The worm of a rotary drive sits in a block that swings on a pin 52 mm from the mesh. On the pin's other side, 34 mm from it, this part stands on a fixed shelf and sets the backlash, 0.08 mm at most with 20-degree flanks; the setting must survive the block's removal for each bake. The shelf is 13 mm thick, with a 10 mm H7 bore and an M4 side screw 6.5 mm below its top. The block covers the part with a pocket 15.5 mm wide and 10.5 mm high above the shelf. In it, an M5 screw and a 6 mm hard pad, both centred 5 mm above the shelf, grip the part from opposite sides, the pad 6 mm from the bore's axis. Below the shelf 41 mm is free. A jam pushes with 1.1 kN at the screw. Yearly need: 40.

Backlash is set by turning this post, whose 12 mm head stands 0.6 mm off the shank's axis. One degree moves the head's side by 0.0105 mm and the worm by 0.0105 x 52 / 34 = 0.016 mm, which changes the backlash by about 0.012 mm. The full throw gives the worm 0.9 mm either way.

The block hides the head, so the post is turned from below: the shank reaches 7 mm under the shelf and has flats for an 8 mm spanner. The M4 screw then jams the shank, and the setting stays when the block comes off.

The head is 9.5 mm high with a 1 mm chamfer. Its straight side thus covers the whole pad, and 1 mm remains under the pocket's roof.

A jam bends the shank with 1.1 kN x 5 mm = 5.5 N m, or 56 MPa at 9.98 mm. The post is 17-4PH, strong enough for the screw's tip; the shank is turned and ground, and head and flats are milled.

CAD program (FreeCAD, mm):

```python
"""Stop post. Origin on the shelf. A spanner turns it from below, and the jam screw holds its shank"""

import FreeCAD as App
import Part
from FreeCAD import Vector

EDGE = 0.4
SHIM_RING_T = 0.5
WORM_Z = 42
BLOCK_DOWN = 27
BUSH_FLANGE_T = 2.5
BUSH_SINK = 3.5
PIN_COLLAR_T = 1.5
BLOCK_Z = WORM_Z - BLOCK_DOWN
PIN_COLLAR_Z = BLOCK_Z + BUSH_SINK - BUSH_FLANGE_T - SHIM_RING_T
BRACKET_Z = 1
SHELF_Z = PIN_COLLAR_Z - PIN_COLLAR_T
SHELF_T = SHELF_Z - BRACKET_Z
POST_D = 12
POST_H = 9.5
POST_CHAMFER = 1
POST_THROW = 0.6
POST_SHANK_D, POST_TAIL, POST_AF, POST_FLAT_L = 10, 7, 8, 6
SLIP = 0.02

bottom = -SHELF_T - POST_TAIL

shank = Part.makeCylinder((POST_SHANK_D - SLIP) / 2, SHELF_T + POST_TAIL, Vector(0, 0, bottom))
shank = shank.makeChamfer(EDGE, [e for e in shank.Edges if e.CenterOfMass.z < bottom + 0.01])
# Turn the seam to +y, where a flat cuts it off the chamfer
shank = shank.rotated(Vector(0, 0, 0), Vector(0, 0, 1), 90)

head = Part.makeCylinder(POST_D / 2, POST_H, Vector(POST_THROW, 0, 0))
head = head.makeChamfer(POST_CHAMFER, [e for e in head.Edges if e.CenterOfMass.z > POST_H - 0.01])

post = shank.fuse(head)

# Spanner flats
for y in (-POST_AF / 2 - POST_SHANK_D, POST_AF / 2):
    post = post.cut(Part.makeBox(POST_SHANK_D, POST_SHANK_D, POST_FLAT_L,
                                 Vector(-POST_SHANK_D / 2, y, bottom)))

result = post
Part.show(result)
```
